- Holds a rod antenna upright on a robot's bonnet, close to the right edge. 100 a year.
- Antenna: 26 across, 96 high, 70 g. It screws onto a type N jack.
- Jack: it needs a 16.3 hole in a 3 mm panel, which it seals with its O-ring. Underneath it has a hexagonal collar, 19 across flats and 5 high, and a tail that ends 24 below the panel's top. Its nut goes on from outside, and nobody can hold the collar then.
- Bonnet: painted ABS with a 25 mm cable hole on the antenna's axis. About 14 outboard of that axis the flat starts to round over at 16 mm radius, and then falls away at about 46 degrees. This formed edge varies by 0.5.
- Knocks from people, and rain that must not get in.

The foot has to follow a bonnet edge that falls away under it. That shape is awkward to mill, and 100 a year won't pay for a mould, so the boss is printed in PA12.

It is a hollow cone, 54 across at the bonnet and 33 at the top, which leaves a rim round the 26 mm antenna. At 30 high, the jack's tail ends 6 above the bonnet, so only the lead passes through the hole.

Under the 3 mm top is a hexagonal pocket, 19.4 across flats and 5 deep. It keeps the jack from turning, so nut and antenna are tightened from outside.

The underside is shaped to the bonnet with 0.15 for epoxy. From 8 outboard of the axis the gap grows to 0.6, because the formed edge varies by 0.5.

The skirt runs on over the edge and ends in an arc 7 below the bonnet's plane. That leaves a blunt hem, where a feathered edge would chip.

CAD program (build123d, mm):

```python
"""Right antenna boss."""

from functools import cache
from math import acos, atan, atan2, cos, hypot, pi, radians, sin, tan
from build123d import *

def ring(diameter, count, first=0):
    """Points evenly spaced on a pitch circle."""
    return [(diameter / 2 * cos(radians(first + 360 * k / count)), diameter / 2 * sin(radians(first + 360 * k / count))) for k in range(count)]


WALL = 3
BOND = 0.15
DECK_Z, DECK_SLOPE = 724, 5  # the bonnet over the front axle, and its rise
DECK = Pos(0, 0, DECK_Z) * Rot(DECK_SLOPE, 0, 0)
SHELL_ROWS = [  # height on DECK, left half of the outline, corner radii
    (-220, [(365, -212), (365, 480), (360, 859)], (122, 400, 122)),
    (-62, [(357, -190), (357, 480), (342, 847)], (115, 400, 115)),
    (0, [(305, -98), (305, 400), (285, 750)], (70, 400, 50))]
ANTENNAS = [(272, 625), (-272, 625), (252, 712)]
ANTENNA_BOSS = (54, 34, 30, 16.3)
BOSS_BED, BOSS_BED_FROM = 0.6, 8  # outboard, over the deck's formed edge, which varies by 0.5, an antenna's boss lies in a thicker bed of epoxy
BOSS_HEM, BOSS_HEM_R = 7, 27  # there its skirt ends in an arc, which leaves a blunt edge: depth under the deck, radius
JACK_HEXAGON = (19, 5)
PITCH = {3: 0.5, 4: 0.7, 5: 0.8, 6: 1, 8: 1.25, 10: 1.5, 12: 1.75, 16: 2}
SUB = Mode.SUBTRACT


def both(half):
    """A symmetric outline from its left half, which runs from the front or bottom."""
    return [*half, *((-x, y) for x, y in reversed(half))]


def outline(points, radius=0):
    """A face on a polygon with rounded corners: one radius, or one for each corner."""
    face = Face(Wire.make_polygon([Vector(*p) for p in points]))
    face = face if face.normal_at().Z > 0 else -face
    for point, r in zip(points, radius if isinstance(radius, (tuple, list)) else [radius] * len(points)):
        if r:
            face = face.fillet_2d(r, [face.vertices().sort_by_distance((*point, 0))[0]])
    return face


def tier(rows, k, wall):
    """Row k of a faceted body, drawn in by wall: three poles for each round corner, their weights, and the angle of the crease there."""
    z, corners, radii = rows[k]
    count, last = len(corners), len(rows) - 1
    middle = lambda i, j: (Vector(*rows[i][1][j]) + Vector(*rows[i][1][(j + 1) % count])) / 2
    ways = [(Vector(*corners[(j + 1) % count]) - Vector(*corners[j])).normalized() for j in range(count)]
    normals = [w.cross(Vector(0, 0, 1)) for w in ways]
    slopes = [[n.dot(middle(i, j) - middle(k, j)) / (rows[i][0] - z) for i in (k - 1, k + 1) if 0 <= i <= last] for j, n in enumerate(normals)]
    drop = abs(wall) if k == 0 else wall if k == last else wall * sum(hypot(1, b) - hypot(1, a) for a, b in slopes) / sum(a - b for a, b in slopes)
    insets = [sum(wall * hypot(1, v) + v * drop for v in s) / len(s) for s in slopes]
    poles, weights = [], []
    for j, (x, y) in enumerate(corners):
        a, b, u, v = normals[j - 1], normals[j], insets[j - 1], insets[j]
        angle = atan2(a.cross(b).Z, a.dot(b))
        corner = Vector(x - (u * b.Y - v * a.Y) / sin(angle), y - (v * a.X - u * b.X) / sin(angle), z - drop)
        leg = (radii[j] if isinstance(radii, tuple) else radii) * abs(tan(angle / 2)) - (u + v) / 2 * tan(angle / 2)
        poles += [corner - ways[j - 1] * leg, corner, corner + ways[j] * leg]
        weights += [1, cos(angle / 2), 1]
    return poles, weights, sum(atan(s[0]) - (-pi / 2 if k == last else atan(s[-1])) for s in slopes) / count


def tiers(rows, wall=0, crease=0, mirrored=True):
    """A faceted body lofted through rows (z, outline, corner radii), its creases blended to a radius. With wall: the room inside it, or with a negative wall the body grown by that much."""
    if mirrored:
        rows = [(z, both(half), (*r, *reversed(r)) if isinstance(r, tuple) else r) for z, half, r in rows]
    levels = [tier(rows, k, wall) for k in range(len(rows))]
    bands, start, count = [], levels[0][:2], len(levels[0][0])

    def toward(level, other, length):
        share = length * count / sum((q - p).length for p, q in zip(level[0], other[0]))
        return [[p + (q - p) * share for p, q in zip(level[i], other[i])] for i in (0, 1)]

    for k, level in enumerate(levels[1:], 1):
        poles, weights, angle = level
        leg = crease * abs(tan(angle / 2)) - wall * tan(angle / 2) if crease else 0
        before = after = toward(level, levels[k - 1], leg)
        bands.append([start, before])
        if crease:
            if k + 1 < len(levels):
                after = toward(level, levels[k + 1], leg)
            else:
                radii = tuple((poles[j + 1] - poles[j]).length / tan(acos(weights[j + 1])) for j in range(0, count, 3))
                rim = [(poles[0].Z + leg + i, [(p.X, p.Y) for p in poles[1::3]], radii) for i in (0, 1)]
                after = tier(rim, 0, leg)[:2]
            bands.append([before, (poles, [w * cos(angle / 2) for w in weights]), after])
        start = after
    spans = [span for j in range(0, count, 3) for span in ((j, j + 1, j + 2), (j + 2, (j + 3) % count))]
    faces = [Face(Wire([Edge.make_bezier(*(poles[j] for j in span), weights=[weights[j] for j in span]) for span in spans])) for poles, weights in (bands[0][0], start)]
    for band in bands:
        for span in spans:
            net = [[poles[j] for poles, _ in band] for j in span]
            (a, d), (b, c) = net[0][:2], net[1][:2]
            if len(band) == len(span) == 2 and abs((b - a).cross(d - a).normalized().dot(c - a)) < 1e-8:
                faces.append(Face(Wire.make_polygon([a, b, c, d])))
            else:
                faces.append(Face.make_bezier_surface(net, [[weights[j] for _, weights in band] for j in span]))
    return Solid(Shell(faces)).fix()


def within(x=(-999, 999), y=(-999, 1999), z=(-999, 1999)):
    return Solid.make_box(x[1] - x[0], y[1] - y[0], z[1] - z[0], Plane((x[0], y[0], z[0])))


def rectangle(width, height, radius=0, x=0, y=0):
    return outline([(x + s * width / 2, y + t * height / 2) for s, t in ((1, -1), (1, 1), (-1, 1), (-1, -1))], radius)


def disc(diameter, x=0, y=0):
    return Face(Wire.make_circle(diameter / 2, Plane((x, y, 0))))


def turned(profile, *holes):
    """A round piece about Z from its half section (diameter, z), less its drilled holes."""
    with BuildPart() as part:
        with BuildSketch(Plane.XZ):
            add(outline([(d / 2, z) for d, z in profile]))
        revolve(axis=Axis.Z)
        if holes:
            add(drilled(holes), mode=SUB)
    return part.part


def drilled(holes):
    """What drills and taps take away."""
    tools = []
    for h in holes:
        plane = Plane(h["at"], z_dir=h["along"]).offset(-1)
        tool = Solid.make_cylinder((h["d"] - PITCH[h["d"]] if h["thread"] else h["d"]) / 2, h["depth"] + 1, plane)
        if h["blind"]:
            tool = tool.fuse(Solid.make_cone(h["d"] / 2, 0, 0.3 * h["d"], plane.offset(h["depth"] + 1)))
        if h["sink"]:
            tool = tool.fuse(Solid.make_cone(h["sink"] / 2 + 1, 0, h["sink"] / 2 + 1, plane))
        tools.append(tool.fuse(Solid.make_cylinder(h["d"] / 2, h["thread"] + 1, plane)) if h["thread"] else tool)
    return tools


def hexagon(flats, low, high):
    return Solid.extrude(Pos(0, 0, low) * outline(ring(flats / cos(pi / 6), 6)), (0, 0, high - low))


@cache
def upper_body(wall=0):
    return tiers(SHELL_ROWS, wall, 16).moved(DECK)


k = 1

(foot, top, height, panel_hole), (across, collar) = ANTENNA_BOSS, JACK_HEXAGON
seat, outboard = (DECK * Pos(*ANTENNAS[k], BOND)).inverse(), Rot(0, 0, 180 * (ANTENNAS[k][0] < 0)) * within((BOSS_BED_FROM, foot), (-foot, foot), (-foot, foot))
with BuildPart() as part:
    add(turned([(top, -height), (2 * foot - top, -height), (top + 2, height - 1.5), (top - 1, height), (panel_hole, height), (panel_hole, height - WALL - collar), (top - 5, height - WALL - collar)]))
    add(hexagon(across + 0.4, 0, height - WALL), mode=SUB)
    extrude(Plane.YZ * rectangle(2 * foot, height, 0, 0, -height / 2).cut(disc(2 * BOSS_HEM_R, 0, BOSS_HEM_R - BOSS_HEM)), foot, both=True, mode=SUB)
    add(seat * upper_body(-BOSS_BED) & outboard, mode=SUB)
    add(seat * upper_body(-BOND), mode=SUB)

result = part.part
```
